A carriage slides between two channels and carries a telescopic water pipe. This part is one of its two side walls.

Datum: x = 0 at the front pipe saddle, positive to the rear; z = 0 at mid-height of the channel.
- Two saddles, 20 mm thick, meet the inner face at x = 0 and 500, from z = -88 to 10.
- A cylinder lies against the inner face with its axis at z = 160. Its M16 threads are at x = -522 and 0, z = 88 and 212. It pushes 11.8 kN along x.
- Two slide pads, 100 mm long, sit on the outer face at x = -390 and 380, each on M12 screws 28 mm either side of its middle, at z = 0.
- Another cylinder pushes the front saddle with 12.6 kN along x, at z = -173.
- The channel's lips pass 11 mm outside the inner face.
- Outdoors and wet; 120 a year.

One flat plate can join all these points, so the wall is laser-cut from S355 with every hole in the same cut. That keeps the pads and the cylinder in true position without a drilling jig. At 8 mm thick it leaves 3 mm to the channel's lips.

The main band is 96 mm high and runs past both pads. Two tapered uprights carry the cylinder, 168 mm wide at the foot, where its push bends them most. Above them an ear 36 mm wide holds the upper screw. If four screws share 11.8 kN, each takes 2.95 kN, and the ear sees 2,950 × 25 / 1,728 mm³ = 43 MPa.

Below the band, a tongue runs down the full height of the front saddle, because the second cylinder pushes from underneath. Without it, the saddle's lower 40 mm would have no side weld.

The model, in CadQuery:

```python
"""Carriage side, drawn flat: the sketch's y is the height above the ground, and the brief's z = 0 lies at y = BEAM_MID = 728."""

import cadquery as cq

BEAM_X = (-860, 640)
BEAM_Z = 668
BEAM_H = 120
BEAM_MID = BEAM_Z + BEAM_H / 2
SLIDE = 390
STOP_L = 20
STOP_GAP = 5  # the cylinders end the travel; the stops only keep the carriage in when these are unpinned
SIDE_T = 8
UPRIGHT_X, UPRIGHT_BOLT_Z = (-522, 0), (816, 940)
PAD_L = 100
PAD_BOLT_X = 28
PAD_X = (BEAM_X[0] + STOP_L + 2 * STOP_GAP + SLIDE + PAD_L / 2, 380)
SADDLE_X = (0, 500)
SADDLE_DEEP = 100
PIPE_Z = 740
CLEAR = {3: 3.4, 5: 5.5, 6: 6.6, 8: 9, 10: 11, 12: 13.5, 16: 17.5, 20: 22}


def outline(*corners):
    """A plate through corners (x, y), or (x, y, radius) where one is rounded."""
    flat = cq.Workplane("XY").polyline([c[:2] for c in corners]).close().extrude(SIDE_T)
    for c in corners:
        if len(c) == 3:
            flat = flat.edges("|Z").edges(cq.selectors.NearestToPointSelector((c[0], c[1], SIDE_T / 2))).fillet(c[2])
    return flat


def make_carriage_side():
    low, high = BEAM_MID - 48, BEAM_MID + 48
    side = outline((UPRIGHT_X[0] - 84, low, 10), (SADDLE_X[1] + 30, low, 10), (SADDLE_X[1] + 30, high, 10), (UPRIGHT_X[0] - 84, high))
    x, foot = SADDLE_X[0], PIPE_Z - SADDLE_DEEP  # down the whole saddle that the slide cylinders push on
    side = side.union(outline((x - 84, low), (x - 30, foot - 6, 10), (x + 30, foot - 6, 10), (x + 84, low)))
    for x in UPRIGHT_X:
        side = side.union(outline((x - 84, high), (x + 84, high), (x + 47, 915, 4), (x + 18, 915), (x + 18, 958, 17), (x - 18, 958, 17), (x - 18, 915), (x - 47, 915, 4)))
    upright_holes = (
        cq.Workplane("XY")
        .pushPoints([(x, z) for x in UPRIGHT_X for z in UPRIGHT_BOLT_Z])
        .circle(CLEAR[16] / 2)
        .extrude(SIDE_T)
    )
    pad_holes = (
        cq.Workplane("XY")
        .pushPoints([(x + e * PAD_BOLT_X, BEAM_MID) for x in PAD_X for e in (-1, 1)])
        .circle(12.5 / 2)
        .extrude(SIDE_T)
    )
    return side.cut(upright_holes).cut(pad_holes)


result = make_carriage_side()
```
